Each wheel of a pool robot turns on a fixed hollow bush. This part fixes the bush to the hull and keeps the wheel on. Let z = 0 be 18 mm inside the bush's outer end, z outward.

- Bush: 24 mm outside, bore 19 mm at its outer end, narrowing inward by 0.6° a side. A slot 3.2 wide and 3 deep crosses its end face.
- Hull: a boss inside the bush ends at z -0.2, with a pilot for one 4.2 mm tapping screw.
- Wheel hub: 24.3 mm bore, 30 mm outside, ends at z 17.7. It turns both ways and may rub.
- Side push on the wheel: up to 80 N, the robot's whole dry weight.
- A cap covers the wheel; its inner face lies at z 26.
- Pool water. 80,000 a year.

The wheel must turn freely while the bush is clamped, so the clamping force may not touch the hub. A flange of 33 mm bears on the bush's end and leaves the hub 0.3 mm of play. It overlaps the hub by nearly 3 mm all round. An outward push bends it about the cup's 18.8 mm wall, and the hub's edge is 15 - 9.4 = 5.6 mm from there. Under 80 N its 2.5 mm root sees 80 x 5.6 / (π x 18.8 x 2.5² / 6) = 7.3 MPa. If the wheel leans and a quarter of the ring takes it all, that is 29 MPa; PBT with 30% glass breaks above 100 MPa.

A cup of 18.8 mm goes down inside the bush and brings the screw's head close to the boss, well below the cap. Its floor is 3 mm thick and stops 0.2 mm above the boss, so the screw pulls on the bush and not on the boss.

A 3 mm bar under the flange drops into the bush's slot. Without it, a rubbing wheel could turn the disc and loosen the screw.

Glass-filled PBT keeps the screw's tension better than an unfilled plastic and stays stable in water.

The part in build123d (millimetres):

```python
"""Wheel disc. Clamps a bush in its socket and holds the wheel on it; z = 0 at its inner end."""

from math import radians, tan
from build123d import *

WALL = 3
FINE = 0.6
LEAD_IN = 0.5  # chamfer on shafts, spigots and bores
CLEAR = {2.9: 3.2, 3.5: 3.8, 4.2: 4.5, 3: 3.4}
AXLE_D = 24
HUB_END_Y = 198
AXLE_BOSS_Y = 180
KEY_W = 3


def slope(angle):
    return tan(radians(angle))


def post(at, way, d, length, draft=FINE):
    """A round boss or core pin: d across where it starts, narrowing by the draft along its way."""
    plane = Plane(origin=at, z_dir=way)
    return Solid.make_cone(d / 2, d / 2 - length * slope(draft), length, plane) if draft else Solid.make_cylinder(d / 2, length, plane)


def hole(at, way, d, length):
    return post(at, way, d, length, 0)


def spigot(at, way, d, length, draft=FINE):
    """A post with a chamfer at its end."""
    shape = post(at, way, d, length, draft)
    return shape.chamfer(LEAD_IN, None, shape.faces().sort_by(Axis(at, way))[-1].edges())


def pad(at, w, l, r, height, draft=FINE, plane=Plane.XY):
    """A rounded rectangle, w by l where it starts, narrowing by the draft over its height (which may be negative)."""
    with BuildPart() as shape:
        for rise in (0, height):
            less = abs(rise) * slope(draft)
            with BuildSketch(plane.offset(at[2] + rise)), Locations(at[:2]):
                RectangleRounded(w - 2 * less, l - 2 * less, max(r - less, 0.2)) if r else Rectangle(w - 2 * less, l - 2 * less)
        loft(ruled=True)
    return shape.part.solid()


UP = (0, 0, 1)
DOWN = (0, 0, -1)

end = HUB_END_Y - AXLE_BOSS_Y
with BuildPart() as disc:
    add([spigot((0, 0, end), DOWN, AXLE_D - 5.2, end), hole((0, 0, end), UP, AXLE_D + 9, 2.5), pad((0, 0, end), AXLE_D - 1.5, KEY_W, 0, -2.6)])
    add(post((0, 0, WALL), UP, AXLE_D - 10.6, end, -FINE), mode=Mode.SUBTRACT)
    with Locations((0, 0, WALL)):
        Hole(CLEAR[4.2] / 2)

result = disc.part
```
